- Stub shaft at the end of a conveyor roller. It lets the roller turn in a bearing unit at about 33 rpm.
- Datum: the roller's end face.
- Inward: a steel hub, flush with that face, with a reamed 25 mm bore 40 mm long. The joint is permanent.
- Outward: a bearing insert with a 20 mm bore, fixed by a set screw. In one place it spans 12.3 to 43.3 mm from the datum, in another 13.7 to 44.7 mm. The same part must suit both.
- Load: 600 N across the shaft at the bearing's middle, from mesh tension and the roller's weight.
- The roller's rubber is later ground while it turns on these shafts, so both diameters must run true to each other.
- 450 a year.

A stepped shaft in S235, turned from bar. Mild steel welds well to the hub, and the load is small: 600 N at 17 mm from the bearing seat's shoulder gives 13 MPa in a 20 mm shaft.

The inner 40 mm is 25.03 mm across, a 0.03 mm press in the hub. A 27 mm collar, 12 mm long, stops it at the hub's face, sets how far it stands out, and gives the weld its corner.

From the collar to 50 mm the seat is 19.98 mm, so the insert slides on by hand. That length covers both bearing positions and leaves 5 mm beyond the farther one.

Two chuckings are needed. The second grips the finished press seat, so the bearing seat runs true to it, and the rubber can be ground from there. The ends and the collar have 0.5 mm lead-ins.

The part in FreeCAD (millimetres):

```python
"""Journal."""

import FreeCAD as App
import Part
from FreeCAD import Vector

LEAD_IN = 0.5
HUB_L = 40
JOURNAL_D, JOURNAL_COLLAR, JOURNAL_OUT, SEAT_D = 25, (27, 12), 50, 20  # from the hub's face


def turned(profile):
    """Revolves an outline of (radius, z) about z."""
    points = [Vector(r, 0, z) for r, z in profile]
    half = Part.Face(Part.makePolygon(points + points[:1]))
    return half.revolve(Vector(0, 0, 0), Vector(0, 0, 1), 360)


def stepped(steps, start=0):
    """A shaft's outline from (diameter, end) pairs, with a lead-in on every outer corner."""
    outline, c = [(0, start)], LEAD_IN
    for k, (d, end) in enumerate(steps):
        before, after = (steps[k - 1][0] if k else 0), (steps[k + 1][0] if k + 1 < len(steps) else 0)
        outline += [(d / 2 - c, start), (d / 2, start + c)] if d - before > 2 * c else [(d / 2, start)]
        outline += [(d / 2, end - c), (d / 2 - c, end)] if d - after > 2 * c else [(d / 2, end)]
        start = end
    return outline + [(0, start)]


JOURNAL_ROOT = [(JOURNAL_D + 0.03, 0), JOURNAL_COLLAR]  # pressed into the hub up to its collar, and welded there

journal = turned(stepped([*JOURNAL_ROOT, (SEAT_D - 0.02, JOURNAL_OUT)], -HUB_L))

result = journal
Part.show(result)
```
